When a small tugger brakes with a trolley behind it, its tail tends to lift, and 16 kg low in the tail, shared equally by two of these parts, hold it down. Each stands on the 5 mm floor plate, 124 mm to one side of the centre line, over two 9 mm holes that lie 40 and 140 mm ahead of the tail plate. A castor's round opening reaches 81 mm from the centre line. A charging lead runs past 166 mm out, its socket ends 7 mm ahead of the tail plate, and an electrical panel lies 100 mm above the floor plate. The vehicle shakes on floor joints. Eighty are needed yearly.

Eight kilograms have to fit between 81 and 166 mm from the centre line, under a panel at 100 mm. Steel does this as a plain block: 160 x 80 x 80 mm of S235 weighs 1.02 dm³ × 7.85 = 8.0 kg. Square bar 80 mm wide is bought to size, so the work is one saw cut and two threads.

The block clears the castor's opening by 3 mm and the lead by about 2, and leaves 20 mm under the panel. Its rear face stands 10 mm ahead of the tail plate, clear of the socket. Two M8 threads, 100 mm apart and 18 mm deep, are in the underside, so the screws come up through the floor plate. With two of them the block cannot turn as the vehicle shakes.

CAD program (CadQuery, mm):

```python
"""Ballast. With both blocks the tail stays down under braking until the tyres slip; under pull the trolley holds the nose down."""

import cadquery as cq

BALLAST_SIZE = (160, 80, 80)
BALLAST_SCREWS = 100

dx, dy, high = BALLAST_SIZE
weight = (
    cq.Workplane("XY")
    .box(dx, dy, high, centered=(True, True, False))
    .faces("<Z")
    .workplane()
    .rarray(BALLAST_SCREWS, 1, 2, 1)
    .hole(8, 18)
)

result = weight
```
